The cover closes the 32 mm pressure chamber of a small air-driven rotary actuator at up to 6.5 bar, seals its shaft and carries the rear bearing; it is 40 mm square and 13 long, and 1,000 are needed a year. Measured from its flat front face (z) and the shaft axis (x, y up), it takes a 16 × 1.2 press-in ring and then a 10 × 1.5 O-ring on the 10 mm shaft, an 8 × 16 × 5 bearing from z 4 to 9, and an M35 × 0.5 ring nut with its thread from z 10.3 to 12.8, which clamps the bearing's outer ring. Pins of 2 mm enter from the front, 2 deep at (±4.25, 10.3) and 4 deep at (±17.5, −11.5), four M3 screws pass through at (±15.5, ±15.5), and a label 24.2 × 9.1 × 0.25 lies on top at z 5.5.

Air acts on this face out to the joint's seal; even taken over a 38 mm circle that is 0.65 × 1,134 = 740 N, or 185 N for each M3 screw, which is light. So 6061, milled from bar, does the job. A vane seal slides on the front face, which is polished after hard anodising.

The O-ring's gland is 12.6 mm across and 1.8 long: 13 % squeeze, 76 % full. The press-in ring closes its open side.

Behind a 4.2 mm floor the cover is hollow, 34.5 mm across, round a 19.6 mm boss with the bearing seat. The hollow is also the core of the ring nut's thread, which is cut on the lathe. The boss ends 0.5 short of the bearing's rear face, so the nut presses on the bearing and not on the boss. Pin holes are 2.02 for a slip fit. The label lies in a recess 0.3 deep, just below the surface.

CAD program (OpenSCAD, mm):

```openscad
// Rear cover.

$fn = 96;

SIDE = 40;
CORNER = 2;
EDGE = 0.3;
LEAD_IN = 0.3;
HALF = SIDE / 2;
STOP_L = 20;
VANE_L = 22;
COVER_L = 13;
COVER_AT = STOP_L + VANE_L;
LABEL_L = 24.6;
LABEL_W = 9.5;
LABEL_R = 4;
LABEL_Z = 5.5;
LABEL_SUNK = 0.3;
M3_CLEAR = 3.2;
M3_SINK = 5.8;
REAR_PITCH = 31;
REAR_SINK = 7;
REAR_SCREWS = [for (p = [[-1, 1], [1, 1], [1, -1], [-1, -1]]) p * REAR_PITCH / 2];
PIN_SLIP_D = 2.02;
PIN_SPARE = 1;
REAR_DOWELS = [[-17.5, -11.5], [17.5, -11.5]];
DOWEL_L = 8;
DIVIDER_PINS = [[-4.25, 10.3], [4.25, 10.3]];
DIVIDER_PIN_L = 16;
CHAMBER_L = 12;
DOWEL_HOLE = DOWEL_L / 2 + PIN_SPARE;
DIVIDER_PIN_HOLE = (DIVIDER_PIN_L - CHAMBER_L) / 2 + PIN_SPARE;
SHAFT_GLAND_D = 12.6;
SHAFT_GLAND_L = 1.8;
SHAFT_HOLE_D = 10.3;
SHOULDER_SEAT_D = 16;
SHOULDER_SEAL_T = 1.2;
REAR_BEARING = [8, 16, 5, 10.6];  // 688: the shaft screw clamps its inner ring, the plug its outer ring
REAR_BEARING_AT = 46;
SLIP = 0.01;
REAR_SEAT_D = REAR_BEARING[1] + SLIP;
REAR_RELIEF_D = 13.6;
RING_RELIEF = 0.2;
PLUG_M = 35;
PLUG_PITCH = 0.5;
PLUG_TAPPED = 3.5;
HOLLOW_D = PLUG_M - PLUG_PITCH;
HOLLOW_DEPTH = 8.8;
HOLLOW_BOSS_D = 19.6;
HOLLOW_BOSS_SUNK = 4.5;

seat = REAR_BEARING_AT - COVER_AT;
boss = COVER_L - HOLLOW_BOSS_SUNK;
eps = 0.01;

// A face at z that looks to the rear.
module rear_face(z) {
    translate([0, 0, z]) children();
}

// A face at z that looks to the front; x is mirrored on it.
module front_face(z) {
    translate([0, 0, z]) rotate([0, 180, 0]) children();
}

// The top of a block, with its origin at z.
module top_face(z) {
    translate([0, HALF, z]) rotate([-90, 0, 0]) children();
}

// A stepped hole, sunk from z = 0 at each spot. Steps are [diameter, depth], the widest first.
module bore(spots, steps, lead_in = 0) {
    for (spot = spots) translate(spot) {
        for (step = steps)
            translate([0, 0, -step[1]]) cylinder(d = step[0], h = step[1] + eps);
        if (lead_in > 0)
            translate([0, 0, -lead_in])
                cylinder(r1 = steps[0][0] / 2, r2 = steps[0][0] / 2 + lead_in + eps, h = lead_in + eps);
    }
}

// The cover's square section, with chamfered corners.
module block_outline() {
    c = HALF - CORNER;
    polygon([
        [HALF, -c], [HALF, c], [c, HALF], [-c, HALF],
        [-HALF, c], [-HALF, -c], [-c, -HALF], [c, -HALF]
    ]);
}

module block(length) {
    hull() {
        linear_extrude(length) offset(delta = -EDGE) block_outline();
        translate([0, 0, EDGE]) linear_extrude(length - 2 * EDGE) block_outline();
    }
}

// The shaft's hole through an end wall of the chamber: the seat for the shoulder seal, then the O-ring's gland.
module shaft_passage(wall) {
    bore([[0, 0]], [[SHOULDER_SEAT_D, SHOULDER_SEAL_T], [SHAFT_HOLE_D, wall]]);
    translate([0, 0, -SHOULDER_SEAL_T])
        bore([[0, 0]], [[SHAFT_GLAND_D, SHAFT_GLAND_L]], lead_in = LEAD_IN);
}

module label() {
    translate([0, 0, -LABEL_SUNK])
        linear_extrude(LABEL_SUNK + eps)
            offset(r = LABEL_R)
                square([LABEL_L - 2 * LABEL_R, LABEL_W - 2 * LABEL_R], center = true);
}

difference() {
    // hollow, threaded for the plug, round a boss that seats the rear bearing
    union() {
        difference() {
            block(COVER_L);
            rear_face(COVER_L)
                bore([[0, 0]], [[PLUG_M, PLUG_TAPPED], [HOLLOW_D, HOLLOW_DEPTH]], lead_in = LEAD_IN);
        }
        rear_face(COVER_L - HOLLOW_DEPTH - eps)
            cylinder(d = HOLLOW_BOSS_D, h = HOLLOW_DEPTH - HOLLOW_BOSS_SUNK + eps);
    }

    // the flat front is the chamber's end wall
    front_face(0) {
        shaft_passage(seat);
        bore(DIVIDER_PINS, [[PIN_SLIP_D, DIVIDER_PIN_HOLE]], lead_in = LEAD_IN);
        bore(REAR_DOWELS, [[PIN_SLIP_D, DOWEL_HOLE]], lead_in = LEAD_IN);
    }

    rear_face(boss)
        bore([[0, 0]], [[REAR_SEAT_D, boss - seat], [REAR_RELIEF_D, boss - seat + RING_RELIEF]], lead_in = LEAD_IN);
    rear_face(COVER_L)
        bore(REAR_SCREWS, [[M3_SINK, REAR_SINK], [M3_CLEAR, COVER_L + eps]]);
    top_face(LABEL_Z) label();
}
```
